- Covers half of a gripper's palm. A second one, turned half round the axis, covers the other half.
- Datum: the base's deck (height 0), the tool axis, and the middle plane where the two covers meet.
- An aluminium frame stands inside. Its outer face is 19 mm from the middle plane, or 15 mm where it is more than 25.5 mm from the axis.
- Threaded pin ends lie flush with those faces: M4 at ±36.8 across and 20 high, M3 at ±19.9 across and 29.75 high.
- Fingers swing out at both sides from 9 mm above the deck: 15 mm wide near the axis, 20 mm wide from 25 mm outward.
- A round rubber pad, 18 mm across, comes out at the top, 52.5 mm high.
- Workpieces and tote walls knock against it. It comes off for repairs.
- 1,000 a year.

Since one shape serves front and rear, a single mould makes all 1,000, and that pays for injection moulding. PC-ABS takes knocks well. The wall is 2 mm.

Everything draws straight out from the middle plane: 1° of draft on the outside and 3° where the mould halves shut off at the finger slots. The tool needs no sliding cores. The slots reach 8.5 mm from the middle plane for the 15 mm link and 11.4 mm for the 20 mm one, so each has at least 1 mm at its side.

The ears lie directly on the frame's 15 mm faces. Nearer the axis the front stands at 22 mm, so two 7 mm bosses reach down to the frame at 19 mm. Screws into the four pin ends then clamp solid plastic and don't bend the wall. The M4 heads sit in shallow 8 mm recesses, and the M3 heads are countersunk. The foot stays 0.5 mm off the deck. A scooped flat dishes the front.

CAD program (CadQuery, mm):

```python
"""Shell. x runs across, y up the tool axis and z out from the middle plane; the deck lies at y = 45."""

import math
import cadquery as cq

CLEAR = {3: 3.4, 4: 4.5}  # clearance holes
FLAT_HEAD = {3: 6.72}
DECK_TOP = 45
ROOT = cq.Vector(36.8, 65)  # pivot A, the right M4 pin
SPAN, SPAN_ANGLE = 19.5, 30  # from the M4 pin to the M3 pin, inward and up
WALL, DRAFT, SHELL_EDGE, DISH_EDGE, EAR_BLEND, SHELL_GAP = 2, 1, 3, 3, 7, 0.5
DRUM_R, FLAT_Z, EAR_Z, SCOOP_R, SCOOP_Y = 34.5, 22, 17, 20, 71.6
EAR_R, EAR_BELOW, EAR_ABOVE, PALM_TOP = 9.7, 33, 31, 97
PALM_FOOT, PALM_WAIST, PALM_NECK = 33.3, (37.2, 9), (32, 18)  # x and radius
PALM_SHOULDER, PALM_CROWN = (21.3, 91, 24), (9.8, PALM_TOP, 10)
SLOT_X, SLOT_WIDE_X, SLOT_Y, SLOT_Z, SLOT_WIDE_Z, SHUT_OFF = 11, 25, 53.5, 8.5, 11.4, 3
SCREW_RECESS_D, SCREW_RECESS, SHELL_BOSS_D, NOTCH_R = 8, 0.6, 7, 0.8
PALM_PAD_D = 18
FRAME_EAR = EAR_Z - WALL
FRAME_OUT = 19


def polar(radius, angle):
    return cq.Vector(radius * math.cos(math.radians(angle)), radius * math.sin(math.radians(angle)))


OUTER_PIVOT = polar(SPAN, -SPAN_ANGLE)  # the M4 pin, from the M3 pin
INNER_ROOT = ROOT - OUTER_PIVOT


def outline(corners, plane):
    """A closed wire on the workplane plane through corners (x, y) or (x, y, radius)."""
    points = [cq.Vector(corner[0], corner[1]) for corner in corners]
    wire = plane.moveTo(points[0].x, points[0].y)
    for k in range(1, len(points)):
        point = points[k]
        if len(corners[k]) == 2:
            wire = wire.lineTo(point.x, point.y)
            continue
        radius = corners[k][2]
        back = (points[k - 1] - point).normalized()
        on = (points[(k + 1) % len(points)] - point).normalized()
        half = back.getAngle(on) / 2
        cut = radius / math.tan(half)
        start, end = point + back * cut, point + on * cut
        crown = point + (back + on).normalized() * (radius * (1 / math.sin(half) - 1))
        wire = wire.lineTo(start.x, start.y).threePointArc((crown.x, crown.y), (end.x, end.y))
    return wire.close()


def turned(corners):
    """A piece turned about z, from corners (diameter, z) or (diameter, z, radius)."""
    half = [(corner[0] / 2, *corner[1:]) for corner in corners]
    return outline(half, cq.Workplane("XZ")).revolve(360, (0, 0), (0, 1))


def mirrored(corners):
    return corners + [(-corner[0], *corner[1:]) for corner in reversed(corners)]


def palm_outline(plane, inset=0, foot=DECK_TOP):
    """Front view of the palm: foot, waist, the ear round pivot A, neck, shoulder and crown."""
    below, above = math.radians(EAR_BELOW), math.radians(EAR_ABOVE)
    ear = ROOT + polar(EAR_R / math.sin((below + above) / 2), (EAR_BELOW - EAR_ABOVE) / 2)
    waist = (PALM_WAIST[0], ear.y - (ear.x - PALM_WAIST[0]) * math.tan(below), PALM_WAIST[1])
    neck = (PALM_NECK[0], ear.y + (ear.x - PALM_NECK[0]) * math.tan(above), PALM_NECK[1])
    start = (PALM_FOOT + (waist[0] - PALM_FOOT) * (foot - DECK_TOP) / (waist[1] - DECK_TOP), foot)
    wire = outline(mirrored([start, waist, (ear.x, ear.y, EAR_R), neck, PALM_SHOULDER, PALM_CROWN]), plane)
    return wire.offset2D(-inset, "intersection") if inset else wire


def palm_body(inset=0):
    """The outside of one shell, or with inset its room: a drum with ears, dished by a flat that runs out in a scoop."""
    low, lean = (-1, SHUT_OFF) if inset else (0, DRAFT)
    drum, ear, flat = DRUM_R - inset, EAR_Z - inset, FLAT_Z - inset
    blend, scoop_r = EAR_BLEND + inset, SCOOP_R + inset

    # the blend between ear and drum touches both
    blend_z = ear + blend
    blend_x = math.sqrt((drum + blend) ** 2 - blend_z**2)
    touch_x, touch_z = blend_x * drum / (drum + blend), blend_z * drum / (drum + blend)
    body = (
        cq.Workplane("XZ")
        .moveTo(-2 * DRUM_R, low)
        .lineTo(2 * DRUM_R, low)
        .lineTo(2 * DRUM_R, ear)
        .lineTo(blend_x, ear)
        .radiusArc((touch_x, touch_z), blend)
        .threePointArc((0, drum), (-touch_x, touch_z))
        .radiusArc((-blend_x, ear), blend)
        .lineTo(-2 * DRUM_R, ear)
        .close()
        .extrude(-2 * PALM_TOP)
    )

    scoop = (
        cq.Workplane("YZ")
        .workplane(offset=-DRUM_R)
        .moveTo(SCOOP_Y, flat)
        .lineTo(SCOOP_Y + 2 * PALM_TOP, flat)
        .lineTo(SCOOP_Y + 2 * PALM_TOP, flat + 2 * scoop_r)
        .lineTo(SCOOP_Y, flat + 2 * scoop_r)
        .threePointArc((SCOOP_Y - scoop_r, flat + scoop_r), (SCOOP_Y, flat))
        .close()
        .extrude(2 * DRUM_R)
    )

    def on_dish_edge(edge):
        middle = edge.positionAt(0.5)
        return (
            1 < middle.y < 2 * PALM_TOP - 1
            and middle.z > flat - 0.1
            and abs(math.hypot(middle.x, middle.z) - drum) < 0.01
        )

    body = body.cut(scoop).edges().filter(on_dish_edge).fillet(DISH_EDGE - inset)

    front = palm_outline(cq.Workplane("XY").workplane(offset=low), inset, DECK_TOP + SHELL_GAP - 3 * inset)
    body = body.intersect(front.extrude(DRUM_R + 2, taper=lean))

    # round the rim of every wall but the foot, the lowest one
    return (
        body.faces()
        .filter(lambda f: abs(f.normalAt().z - math.sin(math.radians(lean))) < 0.005)
        .sort(lambda f: f.Center().y)[1:]
        .edges()
        .filter(lambda e: min(e.startPoint().z, e.endPoint().z) > ear - 1)
        .fillet(SHELL_EDGE - inset)
    )


def shell_slots():
    """Where the rim is cut back for the fingers: narrow for the inner link, wide for the outer one."""
    far = 2 * DRUM_R
    narrow, wide = [
        cq.Workplane("XY")
        .workplane(offset=-1)
        .moveTo(x, SLOT_Y)
        .rect(far - x, 2 * far - SLOT_Y, centered=False)
        .extrude(z + 1, taper=SHUT_OFF)
        .faces(">Z")
        .edges()
        .fillet(NOTCH_R)
        for x, z in ((SLOT_X, SLOT_Z), (SLOT_WIDE_X, SLOT_WIDE_Z))
    ]
    return narrow.union(wide).mirror("YZ", union=True)


def shell_windows():
    """The screw holes at the outer and inner root pins."""
    outer = turned([(0, FRAME_EAR), (CLEAR[4], FRAME_EAR), (CLEAR[4], EAR_Z - SCREW_RECESS), (SCREW_RECESS_D, EAR_Z - SCREW_RECESS),
                    (SCREW_RECESS_D + 0.1, EAR_Z + 1), (0, EAR_Z + 1)])
    inner = turned([(0, FRAME_OUT), (CLEAR[3], FRAME_OUT), (CLEAR[3], FLAT_Z - (FLAT_HEAD[3] - CLEAR[3]) / 2),
                    (FLAT_HEAD[3] + 1, FLAT_Z + 0.5), (0, FLAT_Z + 0.5)])
    pins = outer.translate((ROOT.x, ROOT.y, 0)).union(inner.translate((INNER_ROOT.x, INNER_ROOT.y, 0)))
    return pins.mirror("YZ", union=True)


def shell_room():
    """All that lies inside a shell; a boss comes down to the frame at each inner root pin."""
    seat, roof = FRAME_OUT, FLAT_Z - WALL
    boss = turned([(0, seat), (SHELL_BOSS_D, seat), (SHELL_BOSS_D + 0.4, roof, NOTCH_R), (SHELL_BOSS_D + 2, roof),
                   (SHELL_BOSS_D + 2, roof + 0.5), (0, roof + 0.5)])
    pad = (
        cq.Workplane("XZ", origin=(0, PALM_TOP - 2 * WALL, -0.6))
        .circle(PALM_PAD_D / 2 + 0.7)
        .extrude(-4 * WALL)
    )
    return (
        palm_body(WALL)
        .cut(boss.translate((INNER_ROOT.x, INNER_ROOT.y, 0)))
        .cut(boss.translate((-INNER_ROOT.x, INNER_ROOT.y, 0)))
        .union(shell_slots())
        .union(pad)
    )


result = palm_body().cut(shell_room()).cut(shell_windows())
```
